- Turning plug of the tap through which a rotary evaporator sucks fresh liquid into its flask during a run. 1,500 a year.
- Datum: the mouth of the tap's glass barrel; depths run inward.
- Barrel: borosilicate glass, ground taper 18.8 mm at the mouth, 1:10, 38 mm long. Beyond it the bore is 18 mm, down to 54 mm.
- Inlet: a side port of 4.4 mm bore, 20 mm deep.
- Outlet: a PTFE tube of 4 mm outside diameter, which leads from the plug's inner end to the flask.
- Turned by hand, with grease. I estimate 200 N mm, to be tested.
- The inside is at 15 mbar, so the air pushes the plug home with 0.1 N/mm2 x 278 mm2 = 28 N.
- Liquids: ethanol, acetone, dichloromethane. Comes out for washing.

Plug and barrel must keep the same fit whether cold or warm, so the plug is borosilicate glass like its barrel. It is tooled on a glass lathe, annealed, ground to the taper and drilled.

The liquid's way runs through the plug itself. A 4.5 mm hole in one side, 20 mm deep, meets the port and opens into the hollow inside. From there a stem leads on, with a 4 mm bore for the PTFE tube. The stem ends 52 mm deep, still within the barrel. With one hole only, the tap shuts once the plug has turned about 31 degrees, as hole and port each cover some 15 degrees either side.

The ground cone is 36 mm long, 2 mm less than the barrel's, so it can settle deeper without running past the ground length. Its wall is 2.3 to 2.7 mm.

The handle is a cross bar, 45 mm long and 9 mm thick. At 200 N mm the fingers press with 200 / 45 = 4.4 N at each end.

The part in OpenSCAD (millimetres):

```openscad
// Feed plug.

$fn = 96;

TAP_D = 18.8;  // NS 19, taper 1:10
TAP_L = 38;
TAP_PORT = 20;

bar = 45;
stem = 14;
port_d = 4.5;
port_depth = 6;
stock = -0.015;
eps = 0.5;
arc_steps = 16;

function xy(p) = [p[0], p[1]];
function unit(v) = v / norm(v);

// Points of the arc of radius r that rounds the corner p between a and b.
function arc(a, p, b, r) =
    let (
        u = unit(a - p),
        v = unit(b - p),
        half = acos(u * v) / 2,
        reach = r / tan(half),
        centre = p + unit(u + v) * r / sin(half),
        from = p + u * reach - centre,
        to = p + v * reach - centre,
        sweep = 180 - 2 * half
    )
    [for (i = [0 : arc_steps])
        let (t = i / arc_steps)
        centre + (from * sin((1 - t) * sweep) + to * sin(t * sweep)) / sin(sweep)];

// (x, y), or (x, y, radius) for a rounded corner.
function corners(points) =
    let (n = len(points))
    [for (k = [0 : n - 1])
        let (p = points[k])
        each len(p) == 3
            ? arc(xy(points[(k + n - 1) % n]), xy(p), xy(points[(k + 1) % n]), p[2])
            : [p]];

// Revolves half a section, (radius, z).
module turned(points) {
    rotate_extrude()
        polygon(corners(points));
}

// A hollow tap plug's outside, ending in a stem for its tube.
module outside() {
    turned([
        [0, -TAP_L - stem],
        [3.6, -TAP_L - stem],
        [3.6, -TAP_L - 3],
        [(TAP_D - (TAP_L - 2) / 10) / 2 + stock, 2 - TAP_L],
        [TAP_D / 2 + stock, 0],
        [TAP_D / 2, 4, 2],
        [5, 9, 2],
        [5, 17],
        [0, 17]
    ]);
}

module room() {
    turned([
        [0, -TAP_L - stem - 1],
        [2, -TAP_L - stem - 1],
        [2, -TAP_L - 1],
        [5.3, 3 - TAP_L],
        [6.8, 3, 3],
        [0, 5]
    ]);
}

// The cross bar.
module handle() {
    translate([0, 0, 17])
        rotate([0, 90, 0])
            turned([
                [0, -bar / 2],
                [4.5, -bar / 2, 2.5],
                [4.5, bar / 2, 2.5],
                [0, bar / 2]
            ]);
}

module plug_hole() {
    translate([TAP_D / 2 + eps, 0, -TAP_PORT])
        rotate([0, -90, 0])
            cylinder(d = port_d, h = port_depth + eps);
}

difference() {
    union() {
        outside();
        handle();
    }
    room();
    plug_hole();
}
```
